Cover for the front and left side of a soldering head, which hirers will knock about. Datum: head centre, front plane, lower end; x right, y rearward, z up.

1. The head is 75 wide and 304 high. It is 146 deep above z = 144 and 63 deep below.
2. Inside on the left, plates end at x = -36.3. M2.5 threads: y = 52 at z = 27.5, 106, 162, 184.5; y = 142 at z = 186.5, 284.5.
3. The right side plate starts at y = 10.3; its outside is x = 37.5.
4. A tool 36 wide sticks out in front and travels down. Its highest point there is z = 58.
5. Front controls: rocker switch, hole 19.2 x 12.9, at x = -18.2, z = 254; two keys 8 x 4.5 at x = 19.5, z = 269 and 284.5; a lamp pane 35 x 15, glued on, centred at x = -11, z = 280.5.
6. The deburring drum takes 300 mm.
7. 200 a year.

One folded sheet can cover both faces and leave no seam at the front. I use 1.2 mm DC01, cut by laser, bent twice and powder-coated. Steel bears knocks better than soft aluminium of the same wall.

The left side is 146 mm deep and follows the head's step. On the right a 10 mm return stiffens the edge and stops 0.3 mm before the side plate, flush with its outside.

The tool needs an opening that runs out at the bottom. It is 44 mm wide, 4 mm more than the tool on each side, and 58.5 mm high, which leaves 0.5 mm above the tool's highest point.

The key holes have 0.3 mm of play all round. The lamp opening is 29 x 9 mm, so the pane keeps a 3 mm border for glue. Six M2.5 screws, all on the left, free the cover for service.

At 304 mm the piece is too long for the drum, so its flat blank is brushed.

CAD program (CadQuery, mm):

```python
"""Head cover. Its lower end, z = 0 in the brief, is at z = 177 here; x and y are the same."""

import cadquery as cq

CLEARANCE = {2: 2.4, 2.5: 2.9, 3: 3.4, 4: 4.5, 5: 5.5, 6: 6.6, 8: 9}
ROCKER_HOLE = (19.2, 12.9)
THIN = 1.2


def about(middle, size):
    return (middle - size / 2, middle + size / 2)


def mid(span):
    return (span[0] + span[1]) / 2


HEAD_X, HEAD_Z = about(0, 75), (177, 481)
HEAD_DEEP, HEAD_LOW_DEEP, HEAD_STEP = 146, 63, 321
NOTCH_W, NOTCH_TOP, COVER_RETURN = 44, 235.5, 10
HEAD_PLATE = 8
REAR_Y = (HEAD_DEEP - HEAD_PLATE, HEAD_DEEP)
COVER_SCREWS = [(52, z) for z in (204.5, 283, 339, 361.5)]
COVER_REAR_SCREWS = [(mid(REAR_Y), z) for z in (363.5, 461.5)]
LAMP_WINDOW = ((-28.5, 6.5), (450, 465))
KEY_X, KEY_Z, KEY_CAP = 19.5, (446, 461.5), (8, 4.5)
HEAD_ROCKER = (-18.2, 431)


def block(x, y, z):
    return cq.Workplane("XY", origin=(mid(x), mid(y), mid(z))).box(x[1] - x[0], y[1] - y[0], z[1] - z[0])


def window(middle, size, radius=0):
    """A panel cut-out behind the front face."""
    opening = cq.Workplane("XZ").center(*middle).rect(*size).extrude(-THIN)
    return opening.edges("|Y").fillet(radius) if radius else opening


def folded():
    """Sheet bent square along a line of outside corners, with an inside radius of one thickness."""
    t = THIN
    left, right = HEAD_X
    return (
        cq.Workplane("XY", origin=(0, 0, HEAD_Z[0]))
        .moveTo(left, HEAD_DEEP)
        .lineTo(left, 2 * t)
        .tangentArcPoint((2 * t, -2 * t))
        .lineTo(right - 2 * t, 0)
        .tangentArcPoint((2 * t, 2 * t))
        .lineTo(right, COVER_RETURN)
        .lineTo(right - t, COVER_RETURN)
        .lineTo(right - t, 2 * t)
        .tangentArcPoint((-t, -t))
        .lineTo(left + 2 * t, t)
        .tangentArcPoint((-t, t))
        .lineTo(left + t, HEAD_DEEP)
        .close()
        .extrude(HEAD_Z[1] - HEAD_Z[0])
    )


def make_head_cover():
    cover = folded()
    cover = cover.cut(block(HEAD_X, (HEAD_LOW_DEEP, HEAD_DEEP), (HEAD_Z[0], HEAD_STEP)))
    cover = cover.cut(block(about(0, NOTCH_W), (0, THIN), (HEAD_Z[0], NOTCH_TOP)))
    lamp_size = [span[1] - span[0] - 2 * 3 for span in LAMP_WINDOW]
    cover = cover.cut(window([mid(span) for span in LAMP_WINDOW], lamp_size, 1))
    for z in KEY_Z:
        cover = cover.cut(window((KEY_X, z), [size + 0.6 for size in KEY_CAP], 0.5))
    cover = cover.cut(window(HEAD_ROCKER, ROCKER_HOLE))
    screw_holes = (
        cq.Workplane("YZ", origin=(HEAD_X[0], 0, 0))
        .pushPoints(COVER_SCREWS + COVER_REAR_SCREWS)
        .circle(CLEARANCE[2.5] / 2)
        .extrude(THIN)
    )
    return cover.cut(screw_holes)


result = make_head_cover()
```
